- A border round the opening in a grey cabinet door through which one person works the switch. It should make the opening easy to find in a dim switch room.
- The opening is 165 wide and 530 high, with 2 mm corner radii, in a flat painted sheet.
- A hand and a 500 mm ratchet handle go through it, so nothing may narrow it.
- Above the opening a label begins 15 from its edge.
- Fittings may stand out up to 60 from the cabinet's front.
- It carries no load but its own weight.
- Surroundings: indoors, damp, up to 40 °C.
- 600 a year. Dedicated tooling is allowed only for shapes used more than 1,000 times a year.

With no load to carry, the border only has to be seen and to stay out of the way. White ABS sheet shows up against grey paint and does not rust.

At 600 a year a mould is not allowed, so the shape is kept flat and laser cut from 1.5 mm sheet. It weighs about 25 g (15,800 mm² x 1.5 mm at 1.05 g/cm³), which adhesive on the door's paint holds without any holes.

The inside matches the opening exactly, 165 x 530 with 2 mm corners, so the hand and the handle keep all their room. The border is 11 wide on every side, which makes the outside 187 x 552 and leaves 4 mm to the label above.

CAD program (FreeCAD, mm):

```python
"""Port trim."""

import FreeCAD as App
import Part
from FreeCAD import Vector

TRIM_T = 1.5
PORT_SIZE = (165, 530)


def panel(size, t, r):
    """Makes a plate centred on the Z axis, with rounded corners."""
    x, y = size
    box = Part.makeBox(x, y, t, Vector(-x / 2, -y / 2, 0))
    corners = [e for e in box.Edges if e.BoundBox.ZLength > t / 2]
    return box.makeFillet(r, corners)


opening = PORT_SIZE
width = 11

result = panel([side + 2 * width for side in opening], TRIM_T, r=2).cut(panel(opening, TRIM_T, r=2))
Part.show(result)
```
